A robot's caster has a printed plastic fork on a 12 mm steel stem. The nut on the stem is tightened hard, and plastic under that load would creep. Design the piece that carries the preload past the fork and joins fork to stem.

Heights are from the top of the fork's crown, up positive. The crown has a 20.3 mm hole, and is 18 mm thick above the stem's head, whose top is at -18. The lower swivel bearing starts at +4. Its inner ring is 12 by 17.1 mm, and must be the only part of the bearing that is touched. A fixed housing 36 mm across also ends at +4. Flat land on the crown reaches 19 mm from the axis.

The wheel pushes the fork upward. A step gives 500 N level, 107 mm below the crown's top. It works outdoors, and we make 100 a year.

The preload needs an unbroken metal path from the stem's head to the bearing. A turned tube, 22 mm long, gives it: from -18 to +4, with a 12.1 mm bore over the stem. I choose 6061, anodised against the weather. At its neck, 16 mm outside, the section is 86 mm², so each kilonewton of preload costs 12 MPa, and 14 MPa on the 71 mm² that the bevel leaves at the bearing. 6061-T6 yields at about 275 MPa, so the 25 kN that the stem's M10 nut can give would crush the sleeve. The preload must stop at 10 kN, which makes 140 MPa: about 20 N m on the nut, on top of a locknut's own drag.

In the fork the sleeve is 20 mm across, which leaves 0.15 mm all round for glue. The full 18 mm of length helps to pass on the step's moment.

A flange 31 mm across and 2 mm thick lies on the crown. The wheel's upward push goes into it over a broad ring of plastic, and the glue is not relied on for that. It stays on the flat land and leaves 2 mm to the fixed housing. Above the flange the sleeve narrows to 16 mm, so it meets the bearing's inner ring alone.

CAD program (CadQuery, mm):

```python
"""Crown sleeve. Its z is the height over the floor: the crown's top, 0 in the brief, lies at FORK_TOP."""

import cadquery as cq

FORK_CROWN = 155
FORK_TOP = 176
SOCKET_Z = 180
STEM_HEAD = (31, 27, FORK_CROWN + 3)  # diameter, across its flats, top
CROWN_SLEEVE = [(7.7, SOCKET_Z), (8, SOCKET_Z - 0.3), (8, FORK_TOP + 2), (STEM_HEAD[0] / 2, FORK_TOP + 2), (STEM_HEAD[0] / 2, FORK_TOP), (10, FORK_TOP), (10, STEM_HEAD[2] + 0.5), (9.5, STEM_HEAD[2])]  # it takes the nut's preload past the fork
STEM_BORE = 12.1
profile = [*CROWN_SLEEVE, (STEM_BORE / 2, STEM_HEAD[2]), (STEM_BORE / 2, SOCKET_Z)]

result = cq.Workplane("XZ").polyline(profile).close().revolve(360, (0, 0, 0), (0, 1, 0))
```
